A tethered underwater robot is pulled, and sometimes recovered, by its cable. Design the point where the cable's M8 shackle attaches.

- It mounts under two plastic decks, 12 mm thick, on either side of a gap 122 wide. With the centre line as x 0 and the decks' rear edges as y 0 (aft positive), four M5 threads in the decks are at x ±70 and ±94, y −9.
- Pull: 300 N straight aft, on the centre line.
- The shackle must swing freely behind the decks.
- Cables and their clips lie under the decks ahead of y −20.8; keep clear of them.
- In the gap, within x ±16, two 8 mm battery leads rise from below as far aft as y −6, then bend forward. At y −18 their tops are 10 below the decks' undersides; keep clear of them too.
- Always wet, in fresh or salt water, with the shackle rubbing on it.
- Quantity: 40 a year.

The part is a beam across the gap with an eye in the middle. I cut it flat from 5 mm stainless 316, which stands salt water and the shackle's rubbing without a coating to wear off.

The bar is 206 by 18. Its front edge is at y −18, 2.8 behind the cable clips, and its lower front corner clears the battery leads' bend by about 4. The 10 mm hole takes the M8 shackle's pin and sits at y +4, in a round head of 12 radius that stands out behind the decks. That leaves 7 mm of steel round the hole.

Taken as a beam resting on the inner screws, 140 apart, 300 N gives 300 × 140 / 4 = 10,500 N mm. At the middle, 17 mm of bar is left ahead of the hole: 10,500 / (5 × 17² / 6) = 44 MPa, well below 316's yield of about 200. Radii of 40 blend the head into the bar. The bar flexes enough to leave the outer screws little of the pull, so I count on the inner two: 150 N each on the plastic threads. An M5 × 16 screw reaches 11 mm into the deck: 150 / (5 × 11) = 2.7 MPa, about a tenth of what polyethylene bears.

CAD program (CadQuery, mm):

```python
"""Tether eye. A bar under the rear ends of both decks, behind the cables and clips there.

y counts from the vehicle's middle: the decks' rear edges, y 0 in the brief, are at y 212 here. The face at z = 5 lies against the decks.
"""

import math

import cadquery as cq

SIDES = (-1, 1)
CLEAR = {2: 2.4, 3: 3.4, 4: 4.5, 5: 5.5, 10: 10.2, 14: 14.2, 24: 24.2}
DECK_Y = 212
EYE_T, EYE_BAR, EYE_Y, EYE_R, EYE_HOLE, EYE_ROOT, EYE_SCREWS_X = 5, (206, 18), 216, 12, 10, 40, (70, 94)  # takes an M8 shackle
FLOAT_EDGE_R = 4
EYE_SCREWS = [(s * x, DECK_Y - EYE_BAR[1] / 2) for s in SIDES for x in EYE_SCREWS_X]


def tether_eye_outline():
    bar_x, bar_y = EYE_BAR[0] / 2, DECK_Y - EYE_BAR[1]
    # the root arcs touch the bar at root_x and the eye at (touch_x, touch_y)
    rise = DECK_Y + EYE_ROOT - EYE_Y
    root_x = math.sqrt((EYE_R + EYE_ROOT) ** 2 - rise**2)
    touch_x = root_x * EYE_R / (EYE_R + EYE_ROOT)
    touch_y = EYE_Y + rise * EYE_R / (EYE_R + EYE_ROOT)
    return (
        cq.Workplane("XY")
        .moveTo(bar_x, bar_y)
        .lineTo(bar_x, DECK_Y)
        .lineTo(root_x, DECK_Y)
        .tangentArcPoint((touch_x, touch_y), relative=False)
        .threePointArc((0, EYE_Y + EYE_R), (-touch_x, touch_y))
        .tangentArcPoint((-root_x, DECK_Y), relative=False)
        .lineTo(-bar_x, DECK_Y)
        .lineTo(-bar_x, bar_y)
        .close()
    )


eye = (
    tether_eye_outline()
    .extrude(EYE_T)
    .edges("|Z and (<X or >X)")
    .fillet(FLOAT_EDGE_R)
    .faces(">Z")
    .workplane(origin=(0, 0, EYE_T))
    .pushPoints(EYE_SCREWS)
    .hole(CLEAR[5])
    .faces(">Z")
    .workplane(origin=(0, 0, EYE_T))
    .pushPoints([(0, EYE_Y)])
    .hole(EYE_HOLE)
)

result = eye
```
